A hollow aluminium column, 140 mm wide and 44 deep, ends just above the top tray of a serving robot and needs a closed top that also holds a sensor; 1,000 are made a year. Datum: the centre of the column's upper end, y rearward. Two M6 threads stand at x ±50, y 10, and their screws have 12 mm washers. The infrared sensor, 6.9 mm across and 7 long, looks forward over the tray from 14 mm up, and its lead comes from inside the column. Its face should sit behind the column's front face, out of the way of dishes. Hands lean on the top, and staff wipe it with a wet cloth.

This is a hollow hood, open below so that the sensor's lead comes straight up from the column. It is injection moulded in ABS with 2.5 mm walls, 34 mm high, and follows the column's width and front. At the rear it overhangs by 8 mm. The upper corners are rounded to 18 mm, since hands rest there.

The front has a recess 78 mm wide and 4 mm deep, starting 7 mm up and open at the top. A slightly raised field in it carries the sensor, which is glued into a 7 mm hole; its face lies 2.8 mm behind the column's front. The recess is open upward so that the mould can draw it without a slide; the sensor's hole points forward and is drilled afterwards.

Two wells, 12.7 mm wide at the bottom and with walls of 2 mm, take the screws with their washers. Their floors rest directly on the column's end, so the screws clamp 2.5 mm of plastic on metal and don't pull the hood down. Corners inside the hollow have a radius of at least 1.25 mm, half the wall; the foot of the recess and the floors of the wells meet their walls sharply.

Left open, the wells would be holes 13.7 mm wide and 31.5 deep in the top, and collect water and crumbs where no cloth reaches. So each is closed by a soft rubber plug once the screws are tight. Its upper 8 mm are 14 mm across, which the well squeezes by about 0.5. Below that it is 12 mm across and stands on the screw's head, so a leaning hand can't push it down the well. The washer of 1.6 mm and the button head of 3.3 leave 26.6 of the 31.5 mm; the plug is 26 long, and its face lies 0.6 mm below the top, within a cloth's reach. An awl draws it out when the cap must come off.

CAD program (CadQuery, mm):

```python
"""Rear cap."""

from math import degrees

import cadquery as cq

COVER_WALL = 2.5
CLEAR = {3: 3.4, 4: 4.5, 5: 5.5, 6: 6.6, 8: 9}  # clearance holes, ISO 273 medium
INSIDE_R = COVER_WALL / 2  # where two walls of a moulding meet
REAR_COLUMN_W = 140
REAR_COLUMN_D = 44
REAR_PORTS = [(x, y) for y in (-10, 10) for x in (-50, 50)]
CAP_PORTS = REAR_PORTS[2:]
CAP_H, CAP_SHOULDER, CAP_OVERHANG, CAP_RECESS_W, CAP_RECESS_Z, CAP_EYE_Z, SMALL_EYE_D = 34, 18, 8, 78, 7, 14, 7


def sections(w, h, r, y, rows):
    """A drafted loft through the oblong's outline at each (height, inset)."""
    outlines = [
        cq.Sketch()
        .rect(w - 2 * by, h - 2 * by)
        .vertices()
        .fillet(max(r - by, 0.5))
        .moved(cq.Location((0, y, z)))
        for z, by in rows
    ]
    return cq.Workplane("XY").placeSketch(*outlines).loft(ruled=True)


def pins(spots, start, end):
    """A tapered pin at each spot, from (diameter, height) to a greater height."""
    (d0, z0), (d1, z1) = start, end
    pin = cq.Solid.makeCone(d0 / 2, d1 / 2, z1 - z0, cq.Vector(0, 0, z0), cq.Vector(0, 0, 1))
    return cq.Workplane("XY").pushPoints(spots).eachpoint(lambda loc: pin.moved(loc))


def creases(room):
    """The edges where a room's faces meet at 40 degrees or more, but for those round its open foot."""
    body = room.val()
    foot = body.BoundingBox().zmin

    def sharp(edge):
        if edge.Center().z < foot + 0.01:
            return False
        faces = edge.ancestors(body, "Face").Faces()
        middle = edge.positionAt(0.5)
        return degrees(faces[0].normalAt(middle).getAngle(faces[-1].normalAt(middle))) >= 40

    return room.edges().filter(sharp)


def cap_body(by):
    """The rear cap's outer shape, drawn in by so much."""
    w, d = REAR_COLUMN_W, REAR_COLUMN_D + CAP_OVERHANG
    rows = [(-by, by), (CAP_H - 10 - by / 2, by + 0.5), (CAP_H - 3 - by, by + 1.5), (CAP_H - by, by + 4)]
    shoulders = (
        cq.Workplane("XY")
        .box(w - 2 * by, 2 * d, 2 * CAP_H + 2 - 2 * by)
        .edges("|Y")
        .fillet(CAP_SHOULDER - by)
    )
    return sections(w, d, 5, CAP_OVERHANG / 2, rows).intersect(shoulders)


front, wells = -REAR_COLUMN_D / 2, CAP_PORTS
recess = (CAP_RECESS_W, 14, 3, front - 3)

# it leaves the wall behind the recess, and the screw wells
room = (
    cap_body(COVER_WALL)
    .cut(sections(*recess, [(CAP_RECESS_Z - COVER_WALL, -COVER_WALL), (CAP_H, -COVER_WALL - 0.6)]))
    .cut(pins(wells, (16.6, -COVER_WALL), (17.7, CAP_H)))
)
room = creases(room).fillet(INSIDE_R)

# the sensor's field
field = (
    cq.Workplane("XY", origin=(0, front + 4.2, CAP_RECESS_Z - 0.5))
    .rect(64, 3)
    .workplane(offset=21 - (CAP_RECESS_Z - 0.5))
    .center(0, 0.2)
    .rect(63, 2.6)
    .loft(ruled=True)
)

screw_holes = cq.Workplane("XY").pushPoints(wells).circle(CLEAR[6] / 2).extrude(10)
eye = cq.Workplane("XZ", origin=(0, front + 2.8 + 7, CAP_EYE_Z)).circle(SMALL_EYE_D / 2).extrude(10)

result = (
    cap_body(0)
    .cut(room)
    .cut(sections(*recess, [(CAP_RECESS_Z, 0), (CAP_H + 1, -0.6)]))
    .union(field)
    .cut(pins(wells, (12.7, COVER_WALL), (13.7, CAP_H + 1)))  # a rubber plug on each screw's head closes them
    .cut(screw_holes)
    .cut(eye)
)
```
